Please design the front of a white dressing-table case, 3,000 a year. It shows, and it carries five drawers.

Datum: centre of the bottom edge, in mm. The case is 1,062 wide and 255 high, with a kneehole 462 wide and 136 high. Drawer openings (width x height, centre, sill height): 462 x 69, 0, 156; 236 x 69, ±369, 156; 236 x 116, ±369, 20.

Behind it, on 6 mm dowels standing out 12:
- four 15 mm walls, centred at ±238.5 and ±523.5, dowels at heights 40 and 214
- a runner per opening, one dowel on the centreline, 10 below the sill
- a kicker per opening, dowels 38 and 58 left of the centreline, 9.5 above the opening.

Leg rails, 40 wide and 18 high, lie in the bottom outer corners and run 9.8 into the frame. A child on a drawer presses up to 490 N on one end of a sill. The drawer's tail then lifts the kicker, whose two front dowels push up on the frame with up to 350 N together.

The frame has to keep five drawer gaps even and show no joints, so I rout it in one piece from 18 mm MDF and paint it. Inside corners are 3.5 mm, which a small cutter leaves without hand work.

The drawers load the ends of the sills, close to the stiles. A lower drawer's kicker bends the rail above it harder, 70 mm from one stile and 166 mm from the other: at most 350 x 70 x 166 / 236 = 17,200 Nmm, or 14 MPa in a rail 20 mm high and 18 mm thick. MDF bears about 20 MPa, so 20 mm rails are enough below the openings. The outer stiles are 44 mm wide and hide the 40 mm leg rails.

From behind, the dowel holes go 13 mm deep and leave 5 mm of face. The rail housings are 10 mm deep. They are 46 mm wide because their 6 mm corner radius must lie beyond the rail's square corner.

With the board turned over, the router eases the visible edges by 1.5 mm and the outer posts by 3 mm. It also cuts 23 decorative V-grooves, 1.5 mm deep at 44 mm pitch, across the top rail.

The part in CadQuery (millimetres):

```python
"""Front frame."""

import cadquery as cq

BOARD = 18
WALL_T = 15
CASE_W = 1062
CASE_H = 255
KNEE_W = 462
KNEE_H = 136
INNER_STILE, SIDE_OPENING = 20, 236
LOW_SILL, HIGH_SILL, DEEP_H, SHALLOW_H = 20, 156, 116, 69
CORNER_R, EASE_R, POST_R = 3.5, 1.5, 3
FLUTES, FLUTE_PITCH, FLUTE_DEPTH = 23, 44, 1.5  # V-grooves in the top rail
DOWEL_D = 6
FACE_HOLE = 13
DOWEL_HEIGHTS = (40, 214)
RAIL_W = 40
RAIL_NOSE = 10
HOUSING_R = 6
TAPE_T = 0.5
HEEL_DOWN = 20
KICKER_ASIDE = 48
KICKER_DOWELS = (-10, 10)
WALL_XS = [s * x for s in (-1, 1) for x in ((KNEE_W + WALL_T) / 2, (CASE_W - WALL_T) / 2)]
SIDE_X = (KNEE_W + SIDE_OPENING) / 2 + INNER_STILE
# w and h of a drawer's opening, x, sill
DRAWERS = [
    (KNEE_W, SHALLOW_H, 0, HIGH_SILL),
    (SIDE_OPENING, SHALLOW_H, -SIDE_X, HIGH_SILL),
    (SIDE_OPENING, SHALLOW_H, SIDE_X, HIGH_SILL),
    (SIDE_OPENING, DEEP_H, -SIDE_X, LOW_SILL),
    (SIDE_OPENING, DEEP_H, SIDE_X, LOW_SILL),
]
KICKERS = [(x - KICKER_ASIDE, sill + h + TAPE_T + BOARD / 2) for w, h, x, sill in DRAWERS]
FRAME_DOWELS = [
    *[(x, y) for x in WALL_XS for y in DOWEL_HEIGHTS],
    *[(x, sill - HEEL_DOWN / 2) for w, h, x, sill in DRAWERS],
    *[(x + k, y) for x, y in KICKERS for k in KICKER_DOWELS],
]


def rounded_block(w, h, r, t):
    return cq.Workplane("XY").box(w, h, t, centered=(True, True, False)).edges("|Z").fillet(r)


frame = (
    cq.Workplane("XY")
    .box(CASE_W, CASE_H, BOARD, centered=(True, False, False))
    .cut(rounded_block(KNEE_W, 2 * KNEE_H, CORNER_R, BOARD))
)
for w, h, x, sill in DRAWERS:
    frame = frame.cut(rounded_block(w, h, CORNER_R, BOARD).translate((x, sill + h / 2, 0)))

# ease the edges of the knee space and the openings, then the outer posts
frame = (
    frame.faces(">Z")
    .edges(
        cq.selectors.BoxSelector(
            (1 - CASE_W / 2, 1, BOARD - 1), (CASE_W / 2 - 1, CASE_H - 1, BOARD + 1)
        )
    )
    .fillet(EASE_R)
)
frame = frame.faces(">Z").edges("<X or >X").fillet(POST_R)

flutes = (
    cq.Workplane("XZ", origin=(0, CASE_H, BOARD))
    .rarray(FLUTE_PITCH, 1, FLUTES, 1)
    .polygon(4, 2 * FLUTE_DEPTH)
    .extrude(CASE_H - HIGH_SILL - SHALLOW_H + 1)
)
frame = frame.cut(flutes)

# housings for the leg rails
housing = rounded_block(2 * (RAIL_W + HOUSING_R), 2 * BOARD, HOUSING_R, RAIL_NOSE)
for x in (-CASE_W / 2, CASE_W / 2):
    frame = frame.cut(housing.translate((x, 0, 0)))

dowel_holes = cq.Workplane("XY").pushPoints(FRAME_DOWELS).circle(DOWEL_D / 2).extrude(FACE_HOLE)
frame = frame.cut(dowel_holes)

result = frame
```
